Two flat covers close the electrical housing at the back of a robot, and each needs a seal against dust and hose water.

The cover is a 4 mm steel plate, 180 × 150 mm with 8 mm corners. It sits over an opening of 138 × 112 mm with 10 mm corners, both on the same centre. Four M6 screws stand at ±80 and ±65 mm from that centre. Each passes through a steel sleeve, 10 mm outside and 4 mm long, so the cover always ends up 4 mm from the housing, however hard someone tightens it. The housing's face is a painted casting and not perfectly flat.

Covers come off for service and go back with the same seal. Robots may stand in unheated halls. 800 a year.

The sleeves fix the gap at 4 mm, so the free choice is what fills it. The casting's face is uneven, and the plate is thin and held only at its corners, so the seal must be soft. Solid rubber would bow the plate between the screws. I use closed-cell EPDM foam, which takes up no water and stays springy in the cold.

It is 6 mm thick and is squeezed by a third. That follows the casting's unevenness, and the sleeves keep anyone from crushing it, so it can be used again.

The outside follows the cover and the inside follows the opening, which gives a rim of 21 mm at the sides and 19 mm above and below. The four holes are 10 mm, snug on the sleeves. Between each hole and the opening, 13 mm of unbroken foam remains, so water that creeps along a screw is still outside the seal. It is laser-cut from sheet and needs no tool.

The model, in FreeCAD:

```python
"""Panel gasket."""

import FreeCAD as App
import Part
from FreeCAD import Vector

BOTH = (1, -1)


def corners(x, y):
    return [(a * x, b * y) for a in BOTH for b in BOTH]


BOX_WINDOW = (138, 112, 92)
PANEL_SCREWS = corners(80, 65)
GASKET = 6
SLEEVE_D = 10


def centred(wide, high, r):
    """A block of the gasket's thickness, centred on Z, with rounded corners."""
    block = Part.makeBox(wide, high, GASKET, Vector(-wide / 2, -high / 2, 0))
    upright = [e for e in block.Edges if e.BoundBox.ZLength > GASKET / 2]
    return block.makeFillet(r, upright)


edge = centred(BOX_WINDOW[0] + 42, BOX_WINDOW[1] + 38, 8)
window = centred(*BOX_WINDOW[:2], 10)
screws = [Part.makeCylinder(SLEEVE_D / 2, GASKET, Vector(x, y, 0)) for x, y in PANEL_SCREWS]

result = edge.cut([window] + screws)
Part.show(result)
```
